Behind the face plate of a tunnelling machine's cutting wheel, this part carries the fixed axle of one rolling cutter, which pushes it backwards with up to 90 kN and also slides endwise against it. Take the plate's rear surface as datum, with the cutter's centre 12 mm in front: the axle is 180 mm long, its flat ends are 32 mm wide and rest on the datum from 54 mm outwards, each with a 13.5 mm hole at 72 mm, and between them are a turning disc of 176 mm diameter and 84 mm width, and beside it a fixed nut of 58 mm at one end and a fixed collar of 52 mm at the other, each reaching out to 54 mm. The face plate is open there for 180 mm along the axle by 133 mm across, and for 96 by 184 mm round the disc; 24 are needed a year, in abrasive slurry.

A flat frame welded behind the opening does the work: 180 x 240 mm, so it overlaps the face plate beyond both edges. Its 96 x 184 mm window gives the disc 6 mm on each side.

Across the middle the window widens to 108.4 mm. Those two end faces stop the axle's 108 mm long body with 0.2 mm of play a side, so end thrust doesn't reach the screws. That recess is milled, since thermal cutting alone is too rough for it. Its 80 mm width clears the nut.

Each end bar is 35.8 mm wide and 30 mm thick, with a tapped M12 hole for the axle's screw. Taken as built in over 133 mm, 45 kN makes 748 Nm, or about 210 MPa beside the hole. S355 carries that and welds well.

The model, in CadQuery:

```python
"""Disc cradle. x runs along the axle and z toward the cutter; the front face, at z = 30, lies on the face plate's rear surface."""

import cadquery as cq

AXLE_L = 180
AXLE_SCREW = 72
AXLE_SHOULDER = 54
DISC_CRADLE_W = 240
DISC_CRADLE_T = 30
DISC_WINDOW = (96, 184)
AXLE_RECESS_W, AXLE_RECESS_R, AXLE_PLAY = 80, 10, 0.4


def axle_recess():
    """Its ends take the axle's end thrust, from the collar and from the nut."""
    return (
        cq.Workplane("XY")
        .rect(2 * AXLE_SHOULDER + AXLE_PLAY, AXLE_RECESS_W)
        .extrude(DISC_CRADLE_T)
        .edges("|Z")
        .fillet(AXLE_RECESS_R)
    )


plate = (
    cq.Workplane("XY")
    .rect(AXLE_L, DISC_CRADLE_W)
    .rect(*DISC_WINDOW)
    .extrude(DISC_CRADLE_T)
    .cut(axle_recess())
    .faces(">Z")
    .workplane(origin=(0, 0, DISC_CRADLE_T))
    .pushPoints([(AXLE_SCREW, 0), (-AXLE_SCREW, 0)])
    .hole(12)
)

result = plate
```
